- Top of a drone's 20 kg battery pack, by which the pack also hangs.
- Datum: the middle of the lid's underside; x away from the aircraft, y lengthwise, z up.
- Case below: 124 × 350 mm. M4 screws at (±52, ±165); M3 at x = 59, y = 0 and ±80.
- Plug: under a nose that reaches x = -121, 124 mm wide; M4 screws at x = -115 and -69, y = ±55.
- Battery electronics: x from -16 to 46, y within ±132, up to z = 11; M4 from below at (30, ±146). Leads run from there to the plug.
- Two hangers on top: M5 at (0, ±147), (0, ±157) and (±17.5, ±168). Each pulls up to 1.8 kN in a hard landing.
- Key panel 27 × 83 mm at x = -49; gauge 7 × 37 at the outer edge, y = -128.
- Rain.
- 400 a year.

The lid is a roof in the middle and a lifting beam at its ends, so I mill it from 14 mm plate of 6061 and leave the metal only where it works.

The underside is hollowed 11 mm deep over 100 × 276 mm for the electronics, with an arm of the hollow running into the nose for the leads. That leaves a 3 mm roof. The hollow stops at y = ±138, and beyond it the plate is solid. All eight M5 hanger screws lie there and get 12 mm of thread for the 1.8 kN at each end.

Along the outer edge a ledge at z = 5 lets the M3 heads and the gauge sit below the top. Two more ledges on the nose, at z = 10, take the plug's screws. The key panel lies in a recess 1.5 mm deep, which leaves 1.5 mm of roof under it, with a 5 mm hole for its lead. Inner corners have radii from 3.5 to 8 mm, for ordinary cutters.

The model, in build123d:

```python
"""Pack lid."""

import math
from typing import NamedTuple
from build123d import *

X = Vector(1, 0, 0)
Z = Vector(0, 0, 1)
BOTH = (-1, 1)
FINE_PITCH = {14: 1}
PITCH = {3: 0.5, 4: 0.7, 5: 0.8, 6: 1, 8: 1.25, 10: 1.5, 12: 1.75} | FINE_PITCH
CLEAR = {3: 3.4, 4: 4.5, 5: 5.5, 6: 6.6, 8: 9, 10: 10.5, 12: 12.2}
CORE = {3: 2.5, 4: 3.3, 5: 4.2, 6: 5, 8: 6.8, 10: 8.5, 14: 13}
REAM_STOCK = 0.2  # what a reamer takes off the diameter


class Holes(NamedTuple):
    """A pattern of like holes, from their mouths at `at` along `way`. kind: "plain", "reamed", "tapped", or "blind" (tapped, with a deeper core)."""
    at: list
    way: Vector
    d: float
    depth: float
    kind: str = "plain"
    sink: float = 0

    @property
    def core_depth(self):
        return self.depth + 2 * PITCH[self.d]

    @property
    def core_d(self):
        return self.d if self.kind == "plain" else round(self.d - REAM_STOCK, 1) if self.kind == "reamed" else CORE[self.d]


def sin(degrees):
    return math.sin(math.radians(degrees))


def cos(degrees):
    return math.cos(math.radians(degrees))


PACK_HALF_T = 62
PACK_HALF_W = 175
FACE_T = 6
END_HALF = PACK_HALF_T - FACE_T
LID_T, LID_ROOM, LEDGE_W, LEDGE_Z, LEDGE_HALF, LID_SCREW_Y = 14, 11, 8, 5, 150, (-80, 0, 80)
NOSE_X, NOSE_HALF, NOSE_SCREW_X, NOSE_SCREW_Y, NOSE_LEDGE = -121, 62, (-115, -69), 55, (14, 10)
KEY_X = -49
KEY_SIZE = (28, 84)
KEY_DEPTH = 1.5
GAUGE_Y = -128
CORNER_SCREW = 10
HANGER_SCREW_Y = (147, 157)
HANGER_TIE = (17.5, 168)  # x and y of each hanger's outer pair of screws, the nearest to its pull
BMS_SCREW = (30, 146)


def drill(*patterns):
    """Takes these hole patterns out of the part in hand."""
    for h in patterns:
        with Locations(*[Plane(p, z_dir=h.way) for p in h.at]):
            down = (Align.CENTER, Align.CENTER, Align.MIN)
            Cylinder(h.d / 2, h.depth, align=down, mode=Mode.SUBTRACT)
            if h.kind == "blind":
                Cylinder(h.core_d / 2, h.core_depth, align=down, mode=Mode.SUBTRACT)
            if h.sink:
                Cone(h.sink / 2, h.d / 2, (h.sink - h.d) / 2, align=down, mode=Mode.SUBTRACT)


def hollow_corners(sketch):
    """The inside corners of a sketch, which a cutter or a die leaves round."""
    def filled(v):
        return sum(any(f.is_inside(Vector(v) + Vector(cos(a), sin(a)) * 0.1) for f in sketch.faces()) for a in range(7, 360, 15))
    return [v for v in sketch.vertices() if filled(v) > 12.5]


CORNER_SPOTS = [(a * (PACK_HALF_T - CORNER_SCREW), b * (PACK_HALF_W - CORNER_SCREW)) for a in BOTH for b in BOTH]
LID_SCREW_X = PACK_HALF_T - FACE_T / 2
NOSE_SPOTS = [(x, s * NOSE_SCREW_Y) for x in NOSE_SCREW_X for s in BOTH]
BMS_SPOTS = [(BMS_SCREW[0], s * BMS_SCREW[1]) for s in BOTH]
HANGER_SPOTS = [*[(0, y) for y in HANGER_SCREW_Y], *[(s * HANGER_TIE[0], HANGER_TIE[1]) for s in BOTH]]
LID_TOP_HOLES = [Holes([(*p, LID_T) for p in CORNER_SPOTS], -Z, CLEAR[4], LID_T), Holes([(*p, NOSE_LEDGE[1]) for p in NOSE_SPOTS], -Z, CLEAR[4], NOSE_LEDGE[1]),
                 Holes([(LID_SCREW_X, y, LEDGE_Z) for y in LID_SCREW_Y], -Z, CLEAR[3], LEDGE_Z),
                 Holes([(x, s * y, LID_T) for s in BOTH for x, y in HANGER_SPOTS], -Z, 5, LID_T, "tapped"),
                 Holes([(KEY_X, 0, LID_T - KEY_DEPTH)], -Z, 5, LID_T - KEY_DEPTH - LID_ROOM)]
LID_UNDER_HOLES = Holes([(*p, 0) for p in BMS_SPOTS], Z, 4, 8, "blind")
GAUGE_WAY = Holes([(PACK_HALF_T - LEDGE_W, GAUGE_Y, LEDGE_Z + 2.5)], -X, 3, 10)


def lid_room():
    """Over the management unit, and on into the nose for its leads."""
    with BuildSketch() as room:
        RectangleRounded(2 * END_HALF - 12, 276, 8)
        with Locations((NOSE_X / 2 + 5, 0)):
            RectangleRounded(-NOSE_X - 6, 80, 8)
        fillet(hollow_corners(room.sketch_local), 4)
    return room.sketch


def lid_recesses():
    """The outer ledge, the ledges of the nose and the key's recess, with the heights of their floors."""
    found = []
    for spots, size, floor in (([(PACK_HALF_T, 0)], (2 * LEDGE_W, 2 * LEDGE_HALF), LEDGE_Z),
                               ([(NOSE_X, s * (NOSE_HALF + 10)) for s in BOTH], (2 * (-NOSE_X - PACK_HALF_T), 2 * (NOSE_LEDGE[0] + 10)), NOSE_LEDGE[1]),
                               ([(KEY_X, 0)], KEY_SIZE, LID_T - KEY_DEPTH)):
        with BuildSketch(Plane.XY.offset(floor)) as recess:
            with Locations(*spots):
                RectangleRounded(*size, 3.5)
        found.append((recess.sketch, floor))
    return found


with BuildPart() as lid:
    with BuildSketch() as plan:
        Rectangle(2 * PACK_HALF_T, 2 * PACK_HALF_W)
        with Locations((NOSE_X / 2, 0)):
            RectangleRounded(-NOSE_X, 2 * NOSE_HALF, 4)
        fillet(hollow_corners(plan.sketch_local), 6.5)
    extrude(amount=LID_T)
    extrude(lid_room(), amount=LID_ROOM, mode=Mode.SUBTRACT)
    for recess, _ in lid_recesses():
        extrude(recess, amount=LID_T, mode=Mode.SUBTRACT)
    drill(*LID_TOP_HOLES, LID_UNDER_HOLES, GAUGE_WAY)

result = lid.part
```
